- Removable outward half of a robot's forearm cover; technicians take it off to reach the wrist's actuators.
- Datum: the elbow axis; the forearm hangs down, and outward is positive.
- Forearm frame: side face 17 mm outward, with 3.9 mm cross holes on the arm's line, 160 and 194 down. 3.5 mm tapping screws go through the frame into the other half.
- The other half meets it in the middle plane.
- Elbow cuff: round, 86 mm across, ends 90 down. The forearm rolls ±90° under it.
- Two actuators, 18 mm round, lie 16 outward and 22 to front and rear, between 143 and 206 down.
- Separate strips, 34 to 38 mm wide, are taped on at front and rear from 96 to 224 down. An opening must stay beneath each.
- Wrist axis: 240 down.
- 1,200 a year; visible, indoors.

One shape serves both arms if it is symmetric front to rear, so the screws and openings lie symmetrically and a single mould makes all 1,200. The material is PC-ABS with a 2.5 mm wall and 1.5° of draft, painted.

The upper end is a half circle of 86 mm, 1 mm below the cuff, so the outline stays in line as the forearm rolls. Toward the wrist it slims to 75 mm front to rear and 30.5 mm outward, still outside the actuators. It ends at 224 mm, short of the wrist axis.

Each opening's edge is 13 to 15 mm from the middle. The strips reach 17 to 19, which leaves about 4 mm of wall to tape them to. The openings run out at the wrist end, so the lid finishes in a rounded tongue. Each opening's upper edge, 100 mm down, leans 1.5°, so that it rises 0.3 mm over the 11 mm next to the middle plane; a level edge would have no draft there, and would scrape along the mould.

Two drafted wells go in to the frame's side. Each has a 2.5 mm floor with a 3.9 mm hole for a screw from outside. The strips bridge both halves, so they are peeled off first; then the two screws free the lid, and the other half with it.

CAD program (build123d, mm):

```python
"""Forearm lid."""

import math
from bisect import bisect
from itertools import accumulate
from build123d import *

X, Y, Z = Vector(1, 0, 0), Vector(0, 1, 0), Vector(0, 0, 1)


def sin(degrees):
    return math.sin(math.radians(degrees))


def cos(degrees):
    return math.cos(math.radians(degrees))


WALL = 2.5
UPRIGHT = Plane((0, 0, 0), Z, Y)  # rows: height, x from, x to, front, back, fullness (back, front), parting y
SIDEWAYS = Plane((0, 0, 0), -Z, X)  # rows: depth, front, back, inner x, outer x, fullness (outer, inner), parting x


def skin(at, rows, start=None, end=None):
    """A sculpted outside. An end is open, or closed by a dome: (depth, fullness, share of the section that is left flat)."""
    return at, tuple(rows), start, end


def mirrored_rows(rows, mid=0):
    return [(z, -half, half, front, back, n, mid) for z, half, front, back, n in rows]


TRUNK = skin(UPRIGHT, mirrored_rows([(866, 100, -60, 108, (4, 3.6)), (900, 108, -77, 111, (4, 3.4)), (960, 117, -90, 114, (4, 3.1)), (1050, 119, -97, 116, (4, 2.8)), (1135, 127, -100, 118, (4, 2.6)),
                                     (1225, 145, -99, 117, (4, 2.6)), (1290, 148, -96, 112, (3.8, 2.7)), (1378, 146, -93, 106, (3.6, 2.8))]), end=(62, 3, 0.3))
FORE = skin(SIDEWAYS, mirrored_rows([(91, 43, -43, 43, 2), (130, 41.5, -40, 40, 2.3), (180, 40, -35, 35, 2.8), (224, 37.5, -30.5, 30.5, 3.1)]))
THIGH_SKIN = skin(SIDEWAYS, [(-82, -71, 73, -86, 93, (5.5, 2.6), -53), (0, -75, 74, -88, 94, (5.5, 2.6), -53), (60, -77, 70, -80, 89, (5, 2.6), -52), (120, -75, 62, -65, 76, (4.5, 2.5), -50),
                             (200, -70, 55, -56, 62, (4.2, 2.5), -43), (290, -65, 50, -48, 50, (4, 2.5), -37), (348, -57, 48, -46, 47, (4, 2.5), -35)], start=(68, 2.9, 0.3))
FACETS = {TRUNK[1]: (-1, (74, 106), 866, 1240), THIGH_SKIN[1]: (1, (126, 164), 348, -45)}


def section(x, y0, y1, z0, z1, n, mid, slope, side):
    """The outline across the loft: y0 to y1 wide at mid, z0 to z1 high; both halves lean in from mid by the draft."""
    y, half, edges = (y0 + y1) / 2, (y1 - y0) / 2, []
    for high, power, way in zip((z1 - mid, z0 - mid), n, (1, -1)):
        if side == -way:
            continue
        lean = min(slope * abs(high), 0.6 * half)
        turns = [k * math.pi / 200 for k in range(201)]
        rise = [abs(math.sin(t)) ** (2 / power) if 0 < k < 200 else 0 for k, t in enumerate(turns)]
        fine = [(y + (half - lean * r) * math.copysign(abs(math.cos(t)) ** (2 / power), math.cos(t)), mid + high * r) for t, r in zip(turns, rise)]
        run = [0, *accumulate(map(math.dist, fine, fine[1:]))]
        spots = [(i := bisect(run, s := run[-1] * k / 16) - 1, (s - run[i]) / (run[i + 1] - run[i])) for k in range(1, 16)]
        points = [fine[0], *([a + (b - a) * t for a, b in zip(fine[i], fine[i + 1])] for i, t in spots), fine[-1]]
        ways = [Vector(0, -lean, up * high).normalized() * (run[-1] / 16) for up in (1, -1)]
        edges.append(Edge.make_spline([Vector(x, *p) for p in points], ways, parameters=list(range(17)), scale=False))
    return Wire([*edges, Edge.make_line((x, y0, mid), (x, y1, mid))] if side else edges)


def dome(row, depth, power, least):
    """Rows that close the end over depth."""
    x, y0, y1, z0, z1, n, mid = row
    y, shares = (y0 + y1) / 2, [least, *(f for f in (0.2, 0.3, 0.4, 0.5, 0.6, 0.7, 0.8, 0.87, 0.93, 0.97, 0.99, 1) if f > least + 0.05)]
    return [(x + depth * (1 - (1 - f ** power) ** (1 / power)), y + (y0 - y) * f, y + (y1 - y) * f, mid + (z0 - mid) * f, mid + (z1 - mid) * f, n, mid) for f in shares]


def even(rows, count=24):
    """Rows at even steps, on curves that pass through the given ones and never overshoot them."""
    flat = [(*r[:5], *(r[5] if isinstance(r[5], tuple) else (r[5], r[5])), r[6]) for r in rows]
    steps = [math.hypot(b[0] - a[0], max(abs(v - u) for u, v in zip(a[1:5], b[1:5]))) for a, b in zip(flat, flat[1:])]
    rates = [[(v - u) / h for u, v in zip(a, b)] for a, b, h in zip(flat, flat[1:], steps)]
    slopes = [rates[0], *([2 * p * q / (p + q) if p * q > 0 else 0 for p, q in zip(a, b)] for a, b in zip(rates, rates[1:])), rates[-1]]
    out, count = [], min(max(round(sum(steps) / 12), count // 2), 36)
    for i in range(count):
        s, k = i * sum(steps) / (count - 1), 0
        while k < len(steps) - 1 and s > steps[k]:
            s, k = s - steps[k], k + 1
        t, h = s / steps[k], steps[k]
        r = [(1 + 2 * t) * (1 - t) ** 2 * a + t * (1 - t) ** 2 * h * p + t * t * (3 - 2 * t) * b + t * t * (t - 1) * h * q for a, b, p, q in zip(flat[k], flat[k + 1], slopes[k], slopes[k + 1])]
        out.append((*r[:5], (r[5], r[6]), r[7]))
    return out


def laid(form, depth=0.0):
    """The rows of the surface that lies depth under the skin; it runs a little past an open end."""
    _, rows, start, end = form
    near = [(rows[max(k - 1, 0)], rows[min(k + 1, len(rows) - 1)]) for k in range(len(rows))]
    rows = [(r[0], *(r[i] + depth * math.hypot(1, (b[i] - a[i]) / (b[0] - a[0])) * (1 if i % 2 else -1) for i in range(1, 5)), *r[5:]) for r, (a, b) in zip(rows, near)]
    for way, how in ((1, start), (-1, end)):
        first, *rest = rows[::way]
        first = (first[0] + way * (depth if how else -depth / 5), *first[1:])
        rows = ((dome(first, way * (how[0] - depth), *how[1:]) if how else [first]) + rest)[::way]
    return even(rows, 24 + 24 * bool(start or end))


def facet(form, depth, slope):
    """What a skin's flat takes off, down to a depth under it."""
    side, turns, begins, ends = FACETS[form[1]]
    rows, wires = sorted((r for r in laid(form) if (r[0] - ends) * (begins - ends) > 0), key=lambda r: abs(r[0] - begins)), []
    for x, y0, y1, z0, z1, n, mid in [(2 * rows[0][0] - rows[1][0], *(2 * a - b for a, b in zip(rows[0][1:5], rows[1][1:5])), *rows[0][5:]), *rows]:
        high, power = (z1 - mid, 2 / n[0]) if side > 0 else (z0 - mid, 2 / n[1])
        a, b = (Vector(x, (y0 + y1) / 2 + math.copysign(((y1 - y0) / 2 - slope * abs(high) * sin(t) ** power) * abs(cos(t)) ** power, cos(t)), mid + high * sin(t) ** power) for t in turns)
        along = (b - a).normalized()
        out, lift = along.cross(X) * side, 6 * max(1 - abs(x - rows[-1][0]) / 45, 0) ** 2 - depth
        wires.append(form[0] * Wire.make_polygon([p + out * h for p, h in ((a - along * 15, lift), (b + along * 15, lift), (b + along * 15, 25), (a - along * 15, 25))]))
    return Solid.make_loft(wires)


def body(form, depth=0.0, side=0, draft=1.5):
    """The solid inside the surface that lies depth under the skin; side 1 or -1 gives the half beyond the parting."""
    key = (tuple(form[0].x_dir), tuple(form[0].z_dir), *form[1:], depth, side)
    if key not in LOFTED:
        rows = [(*r[:6], r[6] - side * depth / 5) for r in laid(form, depth)]
        near = [(rows[max(k - 1, 0)], rows[min(k + 1, len(rows) - 1)]) for k in range(len(rows))]
        steep = [min(math.hypot(1, max(abs(b[1] - a[1]), abs(b[2] - a[2])) / (b[0] - a[0])), 4) for a, b in near]
        LOFTED[key] = Solid.make_loft([form[0] * section(*r, math.tan(math.radians(draft)) * s, side) for r, s in zip(rows, steep)])
        if form[1] in FACETS and side == FACETS[form[1]][0]:
            LOFTED[key] = (LOFTED[key] - facet(form, depth, math.tan(math.radians(draft)))).solid()
    return LOFTED[key]


LOFTED = {}
CLEAR = {2: 2.4, 2.5: 2.9, 3: 3.4, 4: 4.5, 5: 5.5, 6: 6.6, 8: 9}
CUT = Mode.SUBTRACT


def both_sides(corners):
    """An outline that is symmetric about the second axis, from its right half, bottom to top."""
    return [*corners, *[(-u, *rest) for u, *rest in reversed(corners) if u]]


def joined(bends):
    """The face inside a chain of (arrive, middle, leave) points: arcs with straight lines between them."""
    edges = []
    for (a, m, b), (c, _, _) in zip(bends, bends[1:] + bends[:1]):
        edges += [Edge.make_three_point_arc(a, m, b)] if (a - b).length > 1e-6 else []
        edges += [Edge.make_line(b, c)] if (b - c).length > 1e-6 else []
    face = Face(Wire(edges))
    return face if face.normal_at().Z > 0 else -face


def outline(corners):
    """A polygon; a corner (u, v, r) is rounded."""
    points, bends = [Vector(*c[:2]) for c in corners], []
    for k, p in enumerate(points):
        a, b, r = (points[k - 1] - p).normalized(), (points[(k + 1) % len(points)] - p).normalized(), (*corners[k], 0)[2]
        half = a.get_angle(b) / 2
        bends.append((p + a * (r * cos(half) / sin(half)), p + (a + b).normalized() * (r / sin(half) - r), p + b * (r * cos(half) / sin(half))) if r else (p, p, p))
    return joined(bends)


def prism(face, axis, lo, hi):
    """A sketch drawn along an axis. Its coordinates: y, z along X; x, z along Y; x, y along Z; or those of a plane."""
    plane, along = (axis, axis.z_dir) if isinstance(axis, Plane) else (Plane.YZ if axis == X else Plane.XZ if axis == Y else Plane.XY, axis)
    return Solid.extrude(Pos(along * lo) * (plane * face), along * (hi - lo))


def holes(points, along, diameter, depth):
    with Locations([Plane(p, z_dir=along).location for p in points]):
        Cylinder(diameter / 2, depth, align=(Align.CENTER, Align.CENTER, Align.MIN), mode=CUT)


FOREARM_BOSSES = (160, 194)
FOREARM_RAILS = (11, 17)
BOSS_DRAFT = 1
BOSS_FLOOR = 2.5
SINK = 3.2


def cone(foot, along, radius, length, draft=BOSS_DRAFT):
    return Solid.make_cone(radius, radius + length * math.tan(math.radians(draft)), length, Plane(foot, z_dir=along))


def wall(form, side):
    add(body(form, 0, side))
    add(body(form, WALL, side), mode=CUT)


def sunk_bosses(form, feet, along, hole=CLEAR[3], sink=SINK, reach=120):
    """Wells that reach from the outside to the frame, each with a screw through its floor."""
    for foot in map(Vector, feet):
        add(cone(foot, along, sink + 1.6, reach) & body(form, WALL / 2))
        add(cone(foot + along * BOSS_FLOOR, along, sink, reach), mode=CUT)
    holes(feet, along, hole, BOSS_FLOOR)


def end_drafts(form, side):
    """Wedges that give a half shell's open ends their draft; the crown keeps the full length."""
    at, rows, start, end = form
    for row, out, closed in ((rows[0], -1, start), (rows[-1], 1, end)):
        if not closed:
            crown, lean = row[4 if side > 0 else 3], -out * sin(0.7)
            wedge = outline([(row[0] + lean * h, crown - side * h) for h in (-10, 70)] + [(row[0] + out * 9, crown - side * h) for h in (70, -10)])
            yield at * prism(wedge, Y, -99, 99)


def trim(*tools):
    for tool in tools:
        add(tool, mode=CUT)


def front_view(corners, front=-200, back=200):
    return prism(outline(both_sides(corners)), Y, front, back)


def actuator_windows():
    """They open toward the wrist, so that each shell ends in a round tongue. The upper edge rises toward the middle plane, for draft."""
    return front_view([(40, -232), (26, -224), (13, -214, 12), (15, -100, 4), (0, -99.6)], -60, 60)


def forearm_feet(side):
    return [(side * FOREARM_RAILS[1], 0, -depth) for depth in FOREARM_BOSSES]


with BuildPart() as shell:
    wall(FORE, 1)
    trim(actuator_windows(), *end_drafts(FORE, 1))
    sunk_bosses(FORE, forearm_feet(1), X, 3.9, 3.6)

result = shell.part
```
